- Pivot for a small plastic feeler, hung from a link inside an instrument's arm.
- Heights are from the arm's underside.
- Link, glass-filled polyester: a blind hole of 2.98 mm, open downward at +22.5 and closed at +28.6. It holds the pin.
- Feeler: 3.1 mm bore, 18.4 mm long, directly below the link. It needs about 0.3 mm of end play and must come off for service.
- Arm's floor: upper face at +2. The pin travels over it as the link moves, and may touch it under load.
- Worst load: 10 N sideways on the feeler, at -7.
- Damp air and traces of buffer; no lubrication.
- 1,500 a year.

Ten newtons at -7 bend the pin where it leaves the link: 10 x 29.5 mm over a 3 mm section gives about 111 MPa. That is too much for a plastic pin moulded on the link, but easy for stainless steel. Grade 303 turns well, and ground 3 mm rod already has the smooth skin that the feeler runs on.

The pin is 26.5 mm long. Its upper end is knurled for grip and bottoms in the blind hole, so its height needs no gauge. Its foot then stands at +2.1, 0.1 mm above the floor. It moves freely in normal use, but a heavy push props it there and relieves the link.

A 2.3 mm groove, 0.7 mm wide, starts at +3.2 for a 0.6 mm locking washer. The washer's top lies at +3.8, which leaves 18.7 mm for the 18.4 mm feeler. The groove sits below the feeler's bore, where the pin hardly bends. Both ends are chamfered 0.3 mm.

The part in build123d (millimetres):

```python
"""Sensor pin. Its upper end is knurled, for the link; the knurl is not drawn."""

from build123d import *

EDGE = 0.5  # lead-in on turned corners
INSERT_T = 2
SENSOR_PIN_D = 3
SENSOR_PIN_Z = (INSERT_T + 0.1, 28.6)
SENSOR_CLIP_Z = 3.2
SENSOR_GROOVE_D = 2.3
SENSOR_GROOVE_W = 0.7
UP = (Align.CENTER, Align.CENTER, Align.MIN)


def rod(d, z0, z1, at=(0, 0), mode=Mode.ADD):
    """A plain cylinder between two heights."""
    with Locations((*at, min(z0, z1))):
        Cylinder(d / 2, abs(z1 - z0), align=UP, mode=mode)


def stepped(start, steps, edge=EDGE):
    """The (r, z) outline of a shaft whose steps (d, end) follow start, with its outer corners chamfered."""
    outline, radii = [], [0, *(d / 2 for d, _ in steps), 0]
    for k, (d, end) in enumerate(steps):
        r, low, high = d / 2, min(edge, d / 2 - radii[k]), min(edge, d / 2 - radii[k + 2])
        outline += [(r - low, start), (r, start + low)] if low > 0 else [(r, start)]
        outline += [(r, end - high), (r - high, end)] if high > 0 else [(r, end)]
        start = end
    return [p for p, q in zip(outline, [None, *outline]) if p != q]


def half_section(outline):
    """The face between an (r, z) outline and its axis."""
    with BuildSketch(Plane.XZ) as section:
        Polygon((0, outline[0][1]), *outline, (0, outline[-1][1]), align=None)
    return section.sketch


SENSOR_PIN_OUTLINE = stepped(SENSOR_PIN_Z[0], [(SENSOR_PIN_D, SENSOR_PIN_Z[1])], 0.3)

with BuildPart() as pin:
    revolve(half_section(SENSOR_PIN_OUTLINE), Axis.Z)
    rod(SENSOR_PIN_D, SENSOR_CLIP_Z, SENSOR_CLIP_Z + SENSOR_GROOVE_W, mode=Mode.SUBTRACT)
    rod(SENSOR_GROOVE_D, SENSOR_CLIP_Z, SENSOR_CLIP_Z + SENSOR_GROOVE_W)

result = pin.part
```
